One side of a table's box carries a cantilevered tray. From its finished lower front corner (along/up, mm), cross panels meet its inner face with 4 x 8 mm threaded bolts at 7.5/335, 7.5/507, 442.5/43, 442.5/367, 442.5/507, 58/299.5, 392/299.5, 43/7.5 and 392/7.5, and 6 mm dowels, 10 deep, at 7.5/367, 7.5/475, 442.5/75, 442.5/335, 442.5/475, 90/299.5, 360/299.5, 75/7.5 and 360/7.5. The tray's rail rests 535 up; its bolts reach 20 down at 45 and 405 along for 12 mm cams, its dowels 21 down at 77 and 373. Brackets on the outer face use 4 mm screws, entering 12, at 93, 117, 333 and 357 along, 517.5 up, and 105 and 345 along, 484.5 up; each upper screw pulls 130 N. Strips of 1 mm cover both ends of the 450 length; 2,000 a year, indoors.

Holes enter this panel from three directions, so the board must hold fasteners in its face and its edge. Ash-veneered plywood, 15 mm thick, does both. The core is 448 x 535 mm, with 1 mm left for the strip at each end.

The inner face gets nine bolt pilots, 2.8 x 10 mm, and nine dowel holes, 6 x 10. For the rail, two cam bores of 12 mm lie 20 below the top edge. They are 11.5 deep, which leaves 3.5 mm of board, and 7 mm holes lead the bolts down to them. The rail's dowel holes are 22 deep, 1 more than the dowels reach.

The six screw pilots enter from the outer face. They are 11 deep at full diameter, so even the drill's point leaves 3 mm of board and the inner veneer stays whole.

The inner face and outline are routed. The top edge and screw pilots are bored in one jig that locates on the outer face, so board thickness cannot shift the rail against the brackets.

The model, in FreeCAD:

```python
"""Tray side. It lies on its outer face, z = 0, with the inner face up and y upright from the lower edge.
x = 0 is the middle of the length: the brief's distance along is x + 225."""

import FreeCAD as App
import Part
from FreeCAD import Vector

LENGTH, HEIGHT, BOARD = 450, 550, 15
FRONT_H = 258
BAND_T = 1
PAD_T = 2
STONE_T = 5
RAIL_H = 10
TRAY_SIDE_H = HEIGHT - STONE_T - RAIL_H
BRACKET_PITCH = 240
BRACKET_HOLES = [(-12, 25), (12, 25), (0, 58)]  # across, and down from the top of the arm
BED_T = 2.5  # the wet adhesive takes up a bend that is 1 degree off, 2 at the arm's tip
SCREW_PILOT_DEPTH = BOARD - 4  # at full diameter: the drill's point stays 3 under the veneer's face in the bin
CAM_BORE, CAM_EDGE = 12, 20
CAM_INSET, RAIL_CAM_INSET = 43, 45  # from the ends of a joint
MIDDLE_CAM_RISE = 60  # the rear end's middle cams stand over the bin floor, in sight and with room for a hand
CAM_DEPTH, BOLT_HOLE, PILOT_D, PILOT_DEPTH = 11.5, 7, 2.8, 10
DOWEL_D = 6
DOWEL_L = 30
DOWEL_IN_FACE = 10
DOWEL_IN_RAIL = RAIL_H - 1  # clear of the stone
DOWEL_STEP = 32  # from each cam toward the middle of its joint
EDGE_DEPTH = DOWEL_L - DOWEL_IN_RAIL + 1
BOTH = (-1, 1)
FRONT_Z = PAD_T + HEIGHT - FRONT_H
RIM_Z = PAD_T + HEIGHT
STONE_Z = RIM_Z - STONE_T
ARM_Z = STONE_Z - BED_T


def with_dowels(cams, middle):
    """The places of the cams along a joint, and of the dowel beside each."""
    return {"Cam": cams, "Dowel": [s + DOWEL_STEP if s < middle else s - DOWEL_STEP for s in cams]}


def cross_joint(length, place, middle_cams=()):
    """The face holes for a panel between the sides; `place` puts a distance along the joint on the side."""
    cams = [CAM_INSET, *middle_cams, length - CAM_INSET]
    return {kind: [place(s) for s in row] for kind, row in with_dowels(cams, length / 2).items()}


CROSS = {
    "Bin front": cross_joint(FRONT_H, lambda s: (BOARD / 2 - LENGTH / 2, FRONT_Z - PAD_T + s)),
    "Rear end": cross_joint(HEIGHT, lambda s: (LENGTH / 2 - BOARD / 2, s),
                            [HEIGHT - FRONT_H + BOARD + MIDDLE_CAM_RISE]),
    "Bin floor": cross_joint(LENGTH - 2 * BOARD,
                             lambda s: (BOARD - LENGTH / 2 + s, FRONT_Z - PAD_T + BOARD / 2)),
    "Bottom": cross_joint(LENGTH - BOARD, lambda s: (s - LENGTH / 2, BOARD / 2)),
}
SIDE_L = LENGTH - 2 * BAND_T
RAIL_HOLES = with_dowels([end * (LENGTH / 2 - RAIL_CAM_INSET) for end in BOTH], 0)
BRACKET_Y = [end * BRACKET_PITCH / 2 for end in BOTH]
SCREW_PILOTS = [(y + across, ARM_Z - PAD_T - down) for y in BRACKET_Y for across, down in BRACKET_HOLES]


def face_holes(kind):
    return [point for joint in CROSS.values() for point in joint[kind]]


def bores(points, z, diameter, depth, direction):
    return [Part.makeCylinder(diameter / 2, depth, Vector(x, y, z), direction) for x, y in points]


def bore_joint(part):
    """Cuts the cam bores, and the edge holes for bolts and dowels, into the part."""
    down, inward = Vector(0, 0, -1), Vector(0, -1, 0)
    cams = [(s, TRAY_SIDE_H - CAM_EDGE) for s in RAIL_HOLES["Cam"]]
    bolts = [(s, TRAY_SIDE_H) for s in RAIL_HOLES["Cam"]]
    dowels = [(s, TRAY_SIDE_H) for s in RAIL_HOLES["Dowel"]]
    part = part.cut(bores(cams, BOARD, CAM_BORE, CAM_DEPTH, down))
    part = part.cut(bores(bolts, BOARD / 2, BOLT_HOLE, CAM_EDGE, inward))
    return part.cut(bores(dowels, BOARD / 2, DOWEL_D, EDGE_DEPTH, inward))


def side_panel(height):
    down = Vector(0, 0, -1)
    panel = Part.makeBox(SIDE_L, height, BOARD, Vector(-SIDE_L / 2, 0, 0))
    panel = panel.cut(bores(face_holes("Cam"), BOARD, PILOT_D, PILOT_DEPTH, down))
    return panel.cut(bores(face_holes("Dowel"), BOARD, DOWEL_D, DOWEL_IN_FACE, down))


part = bore_joint(side_panel(TRAY_SIDE_H))
result = part.cut(bores(SCREW_PILOTS, 0, PILOT_D, SCREW_PILOT_DEPTH, Vector(0, 0, 1)))
Part.show(result)
```
